This piece holds the ball joint between a sprung rod and a magnet head, and the head must tilt 15 degrees every way. All heights count from the ball's centre. The 20 mm ball has a 12 mm neck below it and sits between two plastic seats, 23.9 mm in diameter, that together reach from -6.5 to +6.5 mm. The rod's foot, M35 x 1 and 6 mm high, screws in directly above and shuts them in. A hexagon on the neck, 15 mm across corners, has its top at -11 mm, and the head's flat top is at -15.5 mm. An open spanner must reach the hexagon with the head plumb. The head pulls down with up to 530 N. Oil mist is present. Make 400 a year.

Everything here is round about one axis, so the socket is turned from 6061 bar in two chuckings and anodised. Aluminium keeps the moving leg light.

A 24 mm bore takes the seats and ends on a lip at -6.5 mm. The lip is 1.8 mm thick and carries the head: 530 N over π x 21.5 x 1.8 mm is 4.4 MPa in shear. Its opening is a cone that follows the neck at 15 degrees, so the neck rests along the lip at full tilt and not on an edge.

Under the lip, a 21.5 mm recess gives room for the hexagon, whose corner swings out to about 10.1 mm radius. The socket ends at -9.5 mm, which leaves a 6 mm gap above the head for the spanner.

At the top, the M35 x 1 thread has a relief at its bottom so that the foot seats fully. The outside is 40 mm, which leaves 2.5 mm around the thread, and tapers to 25 mm below.

The part in build123d (millimetres):

```python
"""Ball socket. About the ball's centre."""

import math
from build123d import *

EDGE = 0.5
RELIEF_OVER = 0.4
TILT = 15
NECK_D = 12
SOCKET_D, SOCKET_TIP_D, SOCKET_BELOW, SOCKET_ABOVE = 40, 25, 9.5, 14.5  # from the ball's centre
SOCKET_MOUTH_D = 36
SEAT_D = 24
SEAT_H = 6.5
LIP_BELOW, LIP_OUT_D = 8.3, 21.5  # the lip that stops the neck, and room for the hexagon under it
FOOT_THREAD = 35
FOOT_H = 6
FOOT_RELIEF_W = 1.5
UNDER_Z = (Align.CENTER, Align.CENTER, Align.MAX)


def half_section(*points):
    """A closed outline of (radius, height), to be revolved about Z."""
    with BuildSketch(Plane.XZ) as section:
        with BuildLine():
            Polyline(*points, close=True)
        make_face()
    return section.sketch


def sink(d, depth):
    """A flat-bottomed hole at each current location."""
    Cylinder(d / 2, depth, align=UNDER_Z, mode=Mode.SUBTRACT)


def rim(part, d, z):
    """The circular edge of that diameter at that height."""
    return [e for e in part.edges().filter_by(GeomType.CIRCLE) if abs(e.radius - d / 2) < 1e-4 and abs(e.arc_center.Z - z) < 1e-4]


def lip_r(below):
    """Radius of the cone that the tilted neck sweeps, so far below the ball's centre."""
    return NECK_D / 2 / math.cos(math.radians(TILT)) + below * math.tan(math.radians(TILT))


taper = (SOCKET_D - SOCKET_TIP_D) / 2
with BuildPart() as socket:
    revolve(half_section((0, -SOCKET_BELOW), (SOCKET_TIP_D / 2, -SOCKET_BELOW), (SOCKET_D / 2, taper - SOCKET_BELOW), (SOCKET_D / 2, SOCKET_ABOVE), (0, SOCKET_ABOVE)), Axis.Z)
    with Locations((0, 0, SOCKET_ABOVE)):
        sink(SOCKET_MOUTH_D, SOCKET_ABOVE - SEAT_H - FOOT_H)
        sink(FOOT_THREAD, SOCKET_ABOVE - SEAT_H)
        sink(SEAT_D, SOCKET_ABOVE + SEAT_H)
    with Locations((0, 0, SEAT_H + FOOT_RELIEF_W)):
        sink(FOOT_THREAD + RELIEF_OVER, FOOT_RELIEF_W)
    revolve(half_section((0, -SEAT_H), (lip_r(SEAT_H), -SEAT_H), (lip_r(LIP_BELOW), -LIP_BELOW), (LIP_OUT_D / 2, -LIP_BELOW), (LIP_OUT_D / 2, -SOCKET_BELOW),
                         (0, -SOCKET_BELOW)), Axis.Z, mode=Mode.SUBTRACT)
    chamfer(rim(socket, SEAT_D, SEAT_H) + rim(socket, SOCKET_D, SOCKET_ABOVE), EDGE)

result = socket.part
```
